- Retains the tyre on the outer side of a mower's rear wheel, and is the wheel's visible face.
- Datum: the wheel's axis, with z = 0 at the finished outer face and +z outward.
- Wheel disc: its face is flush at z = 0 out to radius 114.3, then steps down to z = -3. Eight 9.5 mm holes pass through the step at radius 124.
- Tyre: sits on a drum of radius 134.5; its bead ends at z = -3, in a recess that is open to radius 140.6.
- Inner clamping plate: eight screw towers end at z = -18, in line with the holes, for 3.5 mm thread-forming screws coming from the inner side.
- Load: up to 95 N sideways on the tyre, across a slope.
- Mud, sun, kerbs. 6,000 a year.

The ring has to fill a 3 mm step and hold the bead down, so it is a flat ring 3 mm thick, from radius 115.3 to 140. It overlaps the bead by 5.5 mm all round and leaves 1 mm to the disc's face for moulding tolerance. I mould it in PP with 30% glass, as in the disc, and with a UV stabiliser, without which PP turns brittle in the sun.

The screws come from the inner side, so the outer face needs no open holes. Eight bosses, 8 mm across, reach back through the disc to the towers at z = -18. In their 9.5 mm holes they keep about 0.6 mm of room, for the shrinkage of both ring and disc. Each is cored 2.8 mm and 14.5 deep, which stops short of the face. Eight screws on a 248 mm circle stand 95 mm apart. The sideways load bears on the ring at the bottom of the wheel, between two of them, and comes to little on each. It is the ring itself that needs the glass there: 95 N spread over that span bends a 24.7 x 3 mm section of PP without glass (1,300 MPa), held at both ends, out by about 2.9 mm, and the bead, only 2.5 mm thick, can slip off the drum. With glass, at about 6,000 MPa, the ring gives 0.6 mm. Glass also makes PP crack sooner under a knock, so the first rings must be run against a kerb before the rest are moulded. A shallow round dimple marks each place on the outside.

The model, in CadQuery:

```python
"""Wheel ring, in UV-stabilised PP with 30% glass."""

import math
import cadquery as cq

WALL = 3
RIB_DRAFT = 0.6
PILOT = {2.2: 1.7, 2.9: 2.3, 3.5: 2.8, 4.2: 3.3}  # cored holes for thread-forming screws
RING_IN, RING_OUT, RING_SCREWS = 115.3, 140, (124, 0, 360, 8)
RING_BOSS_END = -18


def rise(run, angle):
    return run * math.tan(math.radians(angle))


def posts(d, z0, z1, draft):
    """Round posts at the screws, d across at z0, and growing by the draft toward z1."""
    post = cq.Solid.makeCone(d / 2, d / 2 + rise(z1 - z0, draft), z1 - z0, cq.Vector(0, 0, z0))
    return cq.Workplane("XY").polarArray(*RING_SCREWS).eachpoint(lambda loc: post.moved(loc), combine=True)


def bosses(screw, tip, root):
    return posts(round(2 * screw + 0.5), tip, root, RIB_DRAFT)


def pilots(screw, mouth, floor):
    return posts(PILOT[screw], mouth, floor, -RIB_DRAFT)


ring = (
    cq.Workplane("XZ")
    .moveTo(RING_IN, -WALL)
    .lineTo(RING_OUT, -WALL)
    .lineTo(RING_OUT, -0.8)
    .tangentArcPoint((RING_OUT - 0.8, 0), relative=False)
    .lineTo(RING_IN + 0.1, 0)
    .close()
    .revolve(360, (0, 0), (0, 1))
    .union(bosses(3.5, RING_BOSS_END, -WALL))
    .cut(pilots(3.5, RING_BOSS_END, -3.5))
    .cut(posts(7.5, -1.2, 1, 5))
)

result = ring
```
